A fork truck carries a 1,093 kg robot by four of these, two on each fork, with the forks 644 mm apart. Each bolts to a flat pad on the robot's base, about 56 mm long and 124 mm wide, with two M12 threads 72 mm apart across the fork's direction. From the middle of that thread line, the fork must be caught about 70 mm further out along its own direction, with its middle 103 mm above the pad. Forks measure up to 150 x 60 mm. On uneven ground two pockets may carry everything, 5,400 N each. They stay on the robot in a hall that is hosed down; 2,400 are needed a year.

One bent plate can be both foot and frame, so there is no weld to inspect on a lifting point. I cut it from 15 mm S235 and bend it once, at an inner radius of 28 mm, with the bend line across the plate's rolling direction. That is the usual least radius for cold bending at this thickness, and the outer skin stretches by 15 / 71 = 21%. A radius of 25 mm is too tight for a lifting point: the skin would stretch by 15 / 65 = 23%, closer still to the 26% or so at which this steel breaks. The bend ends 43 mm above the pad, still below the frame, which begins at 45. Bare S235 would rust where it is hosed down, so the pocket is painted all over.

The upright frame is 220 x 116 mm with a window of 177 x 68 mm, so the largest fork has 27 mm of side play and 8 mm of height. If the fork touches only the middle of the top rail, 5,400 x 177 / 4 = 239 N m acts on a section 15 thick and 24 deep, or 166 N/mm², below the 235 yield.

The foot is 124 mm wide and 100 long. The lift acts 68.5 mm from the screws: 370 N m on 97 mm of plate left between and beside the holes gives about 100 N/mm². The foot runs on 24 mm past the screws, and its heel there presses on the pad when the frame is lifted.

CAD program (OpenSCAD, mm):

```openscad
// Fork pocket. z = 0 is the pad and x = 0 the frame's outer face; the thread line is at x = 76, and the fork is caught toward -x from it.

$fn = 180;
eps = 0.5;

M12_CLEARANCE = 13.5;
POCKET_FRAME = [220, 116];
POCKET_WINDOW = [177, 68];
POCKET_TOP = 161;
POCKET_NECK = 124;
POCKET_PLATE = 15;
POCKET_BEND = 28;
POCKET_FOOT = 100;
POCKET_SCREWS = [76, 36];  // the bend line runs across the plate's rolling direction

height = POCKET_FRAME[1];
low = POCKET_TOP - height;

function arc(centre, r, from, to, steps = $fn / 4) =
    [for (i = [0:steps]) let (a = from + (to - from) * i / steps) centre + r * [cos(a), sin(a)]];

module rounded_rectangle(size, r) {
    offset(r = r) square([size[0] - 2 * r, size[1] - 2 * r], center = true);
}

// The section of an angle: its outer corner at the origin, legs along +x and +y.
module bend_profile(thickness, radius, along, up) {
    outer = radius + thickness;
    centre = [outer, outer];
    polygon(concat(
        [[along, 0], [along, thickness]],
        arc(centre, radius, 270, 180),
        [[thickness, up], [0, up]],
        arc(centre, outer, 180, 270)
    ));
}

module pocket_holes() {
    for (side = [-1, 1])
        translate([POCKET_SCREWS[0], side * POCKET_SCREWS[1], -eps])
            cylinder(d = M12_CLEARANCE, h = POCKET_PLATE + 2 * eps);
}

difference() {
    union() {
        translate([0, POCKET_NECK / 2, 0])
            rotate([90, 0, 0])
                linear_extrude(POCKET_NECK)
                    bend_profile(POCKET_PLATE, POCKET_BEND, POCKET_FOOT, low + 1);
        rotate([90, 0, 90])
            linear_extrude(POCKET_PLATE)
                translate([0, low + height / 2])
                    difference() {
                        rounded_rectangle(POCKET_FRAME, 14);
                        rounded_rectangle(POCKET_WINDOW, 6);
                    }
    }
    pocket_holes();
}
```
